A pallet truck's load roller turns on a fixed 20 mm axle between two steel links, and this part sits on the axle at each end of the roller to keep it off the link. The inner ring of the roller's bearing ends 35 mm from the roller's middle and is 28.6 mm across, the outer ring starts at 29.2 mm, and the link's face is 37.5 mm from the middle. When the truck turns, the roller scrubs sideways with about 2 kN, in floor dust; 1,600 are needed a year.

The side force must go from the bearing's inner ring into the link without touching anything that turns. A plain ring does that. Its thickness is the 2.5 mm between ring and link.

The outside diameter is the real choice. At 27 mm it lies 0.8 mm inside the edge of the inner ring, and still 0.7 mm where it hangs down on the axle by its play, so it can't rub on the seal or the outer ring. The bore is 20.2 mm, which slides over the axle by hand. That leaves 252 mm² of face, and 2 kN presses on it with 8 MPa.

It is turned from C45 hollow bar and parted off, so there is little to bore out and both faces come out parallel.

CAD program (FreeCAD, mm):

```python
"""Roller spacer. Its axis is Z, and z = 0 is its face on the bearing, 35 mm from the roller's middle."""

import FreeCAD as App
import Part
from FreeCAD import Vector

AXLE_D = 20
SPACER_T = 2.5

spacer = Part.makeCylinder(27 / 2, SPACER_T)
bore = Part.makeCylinder((AXLE_D + 0.2) / 2, SPACER_T + 2, Vector(0, 0, -1))

result = spacer.cut(bore)
Part.show(result)
```
